The catwalk under a raised robot rail rests on nine cantilever arms of square steel tube, 60 × 60 mm with 8 mm walls. Their front ends are open and face the aisle. We need a closure for that end. It keeps scale and oil mist out of the tube and covers the sawn edge. People walk underneath, so nothing may hang lower than the arm. The closure carries no load apart from a knock in handling. The arms are welded up and painted together with the rest of the catwalk. That comes to 1,350 a year.

With no load to carry, a flat plate will do: S235, 6 mm thick, so that it welds to the arm and takes the same paint.

It is 60 mm high, flush with the arm at top and bottom, so nothing hangs below. It is 170 mm wide and stands 55 mm out on each side. That gives the two upright fillet welds a seat, though they need much less than 55 mm.

The four corners are rounded to 6 mm and the edges are tumbled, because the plate faces the aisle. It has no holes, and the weld is its only fastening. Laser cutting gives the finished outline with no tooling.

CAD program (CadQuery, mm):

```python
"""Arm cap."""

import cadquery as cq

SMALL_CORNER = 6
POST_H = 60
LIGHT_PLATE = 6

result = (
    cq.Workplane("XY")
    .rect(170, POST_H)
    .extrude(LIGHT_PLATE)
    .edges("|Z")
    .fillet(SMALL_CORNER)
)
```
